- Joins a robot arm to a cart's slotted work top.
- Datum: the arm's vertical axis and the plate's top face.
- Arm's foot: 152 mm across, with four M8 threads on a 136 mm circle at 45°, open downward, and two 6.1 mm holes for dowels at x = ±68, 6 mm deep.
- Cart: M8 threads in cross rails at x = ±90, y = ±110. They lie 15 mm below the plate, under planks and a sheet, and are reached from above only.
- The underside lies flat on the planks. Nothing may stand out there.
- The arm is built and tested with this plate on it, then set on the cart.
- Load: 137 N m tilting, 333 N m in a hard stop.
- Occasional spills. 300 a year.

The two sets of screws work from opposite sides. The arm's four M8 screws go up from below before the plate meets the cart; the cart's four go down from above, outside the foot. Both sets have heads sunk 8.5 mm, so no head stands out on either face.

That fixes the thickness. A 20 mm plate leaves 11.5 mm under each head; a 12 mm plate would leave 3.5 mm. Even at 333 N m the cart's screws see only about 333 / (2 × 0.18) = 925 N each.

The plate is milled from 6061. Its 240 × 280 mm outline leaves 30 mm of edge beyond the outer screws, with 5 mm corners. Two 6 mm dowels are pressed 5 mm deep. Their holes are reamed in the set-up that faces the arm's seat, so an exchanged arm returns to its angle. The counterbores' mouths are chamfered.

A plain blank could be screwed to neither arm nor cart, so the plate has ten holes:
- four of 9 mm right through, on the 136 mm circle at 45°, counterbored 13.5 mm wide and 8.5 mm deep from below;
- four of 9 mm right through, at x = ±90, y = ±110, counterbored alike from above;
- two reamed to 5.98 mm, 5 mm deep in the top face, at x = ±68, y = 0.

The plate's outer edges have a 0.3 mm chamfer too, as hands meet them and milling leaves them sharp.

The model, in CadQuery:

```python
"""Robot plate. The arm's axis is x = y = 0. The underside is z = 0, so the brief's datum, the top face, is z = 20."""

import math
import cadquery as cq

PLATE_W, PLATE_L, PLATE_T, PLATE_R = 240, 280, 20, 5

EDGE_BREAK = 0.3  # chamfer at the outer edges and the mouths of counterbores

FOOT_PCD = 136  # of the arm's screws, at 45 degrees, and of its dowels
CART_X, CART_Y = 90, 110  # the cart's screws

SCREW_HOLE = (9, 13.5, 8.5)  # M8, with its head sunk
DOWEL_HOLE = (5.98, 5)  # a 6 mm dowel is pressed in

foot = FOOT_PCD / 2 * math.sqrt(0.5)

plate = (
    cq.Workplane("XY")
    .box(PLATE_W, PLATE_L, PLATE_T, centered=(True, True, False))
    .edges("|Z")
    .fillet(PLATE_R)
    .faces("<Z or >Z")
    .edges()
    .chamfer(EDGE_BREAK)
)

# to the arm, from below
plate = (
    plate.faces("<Z")
    .workplane(origin=(0, 0, 0))
    .rarray(2 * foot, 2 * foot, 2, 2)
    .cboreHole(*SCREW_HOLE)
)

# to the cart, from above
plate = (
    plate.faces(">Z")
    .workplane(origin=(0, 0, PLATE_T))
    .rarray(2 * CART_X, 2 * CART_Y, 2, 2)
    .cboreHole(*SCREW_HOLE)
)

plate = (
    plate.faces(">Z")
    .workplane(origin=(0, 0, PLATE_T))
    .pushPoints([(-FOOT_PCD / 2, 0), (FOOT_PCD / 2, 0)])
    .hole(*DOWEL_HOLE)
)

# the mouths of the counterbores are the largest circles in the two faces
plate = (
    plate.faces("<Z or >Z")
    .edges(cq.selectors.RadiusNthSelector(-1))
    .chamfer(EDGE_BREAK)
)

result = plate
```
